An armoured cab has a slanted wall on each side, between its front and its side wall, with a door in it. Design that wall: 8 a year.

Measure from its lower front corner, rearward along the wall and up. It runs 681.5 to the side wall and stands on the floor. A level shoulder plate meets it inside, with its top at 1,470.

The door is 600 x 1,250, centred at (340, 695), and lies outside the wall. It closes on a foam strip 22 wide that is glued to the wall. It weighs about 160 kg with its window, and hangs on two weld-on hinges whose feet land on the line 656 from the corner.

Mine fragments and blast come from in front. The operator has to climb through, so give him all the opening you can.

Fragments call for hard plate. The wall is 20 mm steel of 450 HB, cut flat and welded to its neighbours with preheat. What protection that gives is for a firing test to show.

The opening is 540 x 1,190, so the door laps it by 30 all round. That is enough for the 22 mm strip with 4 mm to spare on each side, and anything more would only narrow the way in.

It leaves about 70 mm of wall in front and 71 behind. The rear strip carries the hinges: their line at 656 lies 46 mm from the opening and 25 from the wall's end. A sill of 100 mm stays at the bottom and ties both strips together. The opening's corners have 30 mm radii, since a sharp corner in hard plate invites a crack.

The top edge falls from 1,525 in front to 1,470 at the side wall, where it meets the shoulder.

CAD program (OpenSCAD, mm):

```openscad
// Door wall.

$fn = 96;

CAB_T = 20;
CAB_FRONT = 3420;
CAB_FRONT_X = 600;
CAB_X = 860;
CAB_CORNER = 4050;
CAB_EAVE = 1470;
CAB_PEAK = 1525;
DOOR_WALL_L = norm([CAB_X - CAB_FRONT_X, CAB_CORNER - CAB_FRONT]);
DOOR_AT = [340, 695];
DOOR = [600, 1250];
DOOR_LAP = 30;
DOOR_R = 30;

module rounded_rectangle(size, r) {
    offset(r)
        square([size[0] - 2 * r, size[1] - 2 * r], center = true);
}

module door_wall() {
    linear_extrude(CAB_T)
        difference() {
            polygon([[0, 0], [DOOR_WALL_L, 0], [DOOR_WALL_L, CAB_EAVE], [0, CAB_PEAK]]);
            translate(DOOR_AT)
                rounded_rectangle([DOOR[0] - 2 * DOOR_LAP, DOOR[1] - 2 * DOOR_LAP], DOOR_R);
        }
}

door_wall();
```
